In a servo's gear train, this wheel takes the torque of an 11-tooth pinion (module 0.3, 20 degrees, shift +0.3, axis 9.3 mm away) and hands it to a coarser pinion on its own axis. That one ends in a stub 6.24 mm across and 1.6 mm long, which enters from below.

Let the wheel's underside be the datum. The driving teeth reach from -1.9 to +2.4 mm. The bush that steadies the shared 1.5 mm pin comes down from the cover to 1.8 mm, in a boss 5.6 mm across; the lower it sits, the less the pin bends. The output shaft, 6.5 mm thick, passes 11.4 mm from the wheel's axis.

Stall loads the wheel with 0.70 N m. It turns at about 470 rpm, in grease, and 20,000 are needed each year.

Fifty-one teeth at module 0.3 fill the 9.3 mm centres. With a shift of -0.3 the wheel is 15.7 mm across and passes the output shaft with 0.29 mm to spare.

The load is 0.70 N m / 7.65 mm = 92 N, so the rim uses the driving pinion's length up to its end: 2.4 mm thick. The hub doesn't need that much. I sink a dish 0.8 mm deep into the top face, 11 mm across at its floor, and the pin's bush reaches 0.6 mm down into it. That shortens the pin's free span without thinning the teeth.

The remaining 1.6 mm of hub has a plain 6.2 mm bore, and the pinion's stub grips there with 0.04 mm of interference. The wheel is 16MnCr5, turned with its dish, hobbed, case-hardened and ground.

CAD program (FreeCAD, mm):

```python
"""Third wheel."""

import math
import FreeCAD as App
import Part
from FreeCAD import Vector

PRESSURE_ANGLE, BACKLASH = 20, 0.02  # off each gear's teeth: the centres of a mesh may close by 0.055
SECOND_WHEEL = (0.3, 51, -0.3, BACKLASH)
THIRD_WHEEL = SECOND_WHEEL
THIRD_T = 2.4
DISH_D, DISH_FLOOR_D, DISH_DEPTH = 12.6, 11.0, 0.8
THIRD_STUB_D = 6.2
Z = Vector(0, 0, 1)


def tip_d(gear):
    module, teeth, shift, _ = gear
    return module * (teeth + 2 + 2 * shift)


def root_d(gear):
    module, teeth, shift, _ = gear
    return module * (teeth - 2.5 + 2 * shift)


def polar(radius, degrees):
    return Vector(radius * math.cos(math.radians(degrees)), radius * math.sin(math.radians(degrees)), 0)


def tooth_gaps(gear):
    """The gaps between involute teeth, with round roots. A tooth stands on +x."""
    module, teeth, shift, backlash = gear
    angle, pitch_r = math.radians(PRESSURE_ANGLE), module * teeth / 2
    base_r, root_r, out_r = pitch_r * math.cos(angle), root_d(gear) / 2, tip_d(gear) / 2 + 0.02
    thickness = module * (math.pi / 2 + 2 * shift * math.tan(angle)) - backlash

    def flank(radius, side):
        roll = math.acos(min(base_r / radius, 1))
        half_gap = math.pi / teeth - thickness / (2 * pitch_r) - (math.tan(angle) - angle) + (math.tan(roll) - roll)
        return polar(radius, side * math.degrees(half_gap))

    fillet_r = root_r + 0.25 * module
    start_r = max(base_r, fillet_r)

    def side_edges(side):
        edges = []
        if start_r > fillet_r:
            edges.append(Part.LineSegment(flank(fillet_r, side), flank(start_r, side)).toShape())
        points = [flank(start_r + share * (out_r - start_r), side) for share in (0, 0.4, 1)]
        edges.append(Part.Arc(*points).toShape())
        edges.append(Part.LineSegment(flank(out_r, side), Vector(out_r + module, 0, 0)).toShape())
        return edges

    root = Part.Arc(flank(fillet_r, -1), Vector(root_r, 0, 0), flank(fillet_r, 1)).toShape()
    gap = Part.Face(Part.Wire([root] + side_edges(1) + side_edges(-1)[::-1]))
    return [gap.rotated(Vector(), Z, (i + 0.5) * 360 / teeth) for i in range(teeth)]


# The blank's seam is turned into a gap, so that it splits no tooth tip
wheel = Part.makeCylinder(tip_d(THIRD_WHEEL) / 2, THIRD_T).rotated(Vector(), Z, 180 / THIRD_WHEEL[1])
wheel = wheel.cut([gap.extrude(Z * THIRD_T) for gap in tooth_gaps(THIRD_WHEEL)])
wheel = wheel.cut(Part.makeCylinder(THIRD_STUB_D / 2, THIRD_T))
wheel = wheel.cut(Part.makeCone(DISH_FLOOR_D / 2, DISH_D / 2, DISH_DEPTH, Vector(0, 0, THIRD_T - DISH_DEPTH)))

result = wheel
Part.show(result)
```
